A light tube rail for cables runs along the top of a gantry's end girder, near its edge. One post stands at each end of the rail and carries it.

Given, measured from the rail's axis:
- the girder's flat top is 140 mm below;
- its outer edge is 15 mm outwards;
- a guide bar, 40 mm high, stands on it with its side 17 mm inwards, and must not be touched;
- the rail is a steel tube of 50 x 3 mm, 2,400 mm long, with square ends that meet the posts.

Someone may grab the rail: allow 1 kN at its height, in any direction, on one post. Painted with the girder, indoors. Quantity: 20 a year.

There are only 32 mm between the guide bar and the girder's edge, so the foot has to be narrow. I make the stem 28 mm wide, which leaves 3 mm to the bar and 1 mm to the edge.

The post is one piece of 19 mm S355 plate, cut to shape and set across the rail, so that the tube's square end meets its flat face. At the top the stem opens into a disc of 64 mm. That gives a 7 mm ledge round the 50 mm tube for a fillet weld. A 25 mm hole goes through the middle of the disc.

A 1 kN pull along the rail bends the stem about its thinner side: 140 N m over a section modulus of 1,694 mm³ is 83 MPa, about a quarter of yield. The foot is square and is welded to the girder.

CAD program (CadQuery, mm):

```python
"""Rail post."""

import cadquery as cq

T19 = 19.05
GIRDER_TOP_Z = 7250
RAIL_D = 50
RAIL_Z = 7390
RAIL_POST = (28, 64)

post_length = RAIL_Z - GIRDER_TOP_Z

result = (
    cq.Workplane("XY")
    .circle(RAIL_POST[1] / 2)
    .extrude(T19 / 2, both=True)
    .union(
        cq.Workplane("XY")
        .center(0, -post_length / 2)
        .rect(RAIL_POST[0], post_length)
        .extrude(T19 / 2, both=True)
    )
    .cut(cq.Workplane("XY").circle(RAIL_D / 2 / 2).extrude(T19, both=True))
)
```
